This piece holds a hub motor's fixed axle up into its carrier on a delivery robot. The axle is 15 mm across with two level flats 13 mm apart, each about 7.5 mm wide. It lies in a slot that is open downward, across a carrier 32 mm wide. With the datum at the middle of the axle's lower flat, the carrier has four M5 threads at ±8 along the axle and ±14 across it. Its face lies 0.5 mm above the flat, so the clamp bears on the axle alone. This face is the floor of a recess 7.5 mm deep and 48 mm long in the direction of travel, which runs through the carrier's full width.

The motor reacts with up to 15 N m about the axle. The wheel's overhang adds a bending moment of 24 N m when one wheel carries the whole robot. The screws are tightened to 2 N m.

A wheel is changed from below, through a notch 52 mm long in the direction of travel, so the clamp must pass it. Expect dust and wet floors. Quantity: 4,000 a year.

Four M5 screws at 2 N m give about 2 kN each, so 8 kN presses on the flat. Before the axle can rock it must overcome 8,000 x 3.7 mm = 30 N m, twice the motor's peak.

That preload also bends the clamp between its screw rows. Two screws pull 4 kN at a net lever of 12 mm, or 48.5 N m. Across 32 x 8 mm this is 142 MPa, within the 235 MPa of S235. At 6 mm it would be 253 MPa and the plate would yield.

A flat plate does the job, so it is laser cut, tumbled and zinc plated. It is as wide as the carrier, 32 mm, to support the axle over the full bed. Its 46 mm length leaves 1 mm at each end of the recess and 3 mm at each end of the notch. The holes are 5.8 mm, and the corners are rounded to 3 mm.

CAD program (CadQuery, mm):

```python
"""Axle clamp. The origin is the middle of the axle's lower flat; X runs along the axle, and +Z points down."""

import cadquery as cq

COARSE = {3: 3.6, 5: 5.8}  # ISO 273 coarse
CARRIER_W = 32
CLAMP_L = 46
CLAMP_T = 8
CLAMP_SCREWS = [(x, y) for x in (8, -8) for y in (14, -14)]

result = (
    cq.Workplane("XY")
    .rect(CARRIER_W, CLAMP_L)
    .extrude(CLAMP_T)
    .edges("|Z")
    .fillet(3)
    .faces(">Z")
    .workplane(origin=(0, 0, CLAMP_T))
    .pushPoints(CLAMP_SCREWS)
    .hole(COARSE[5])
)
```
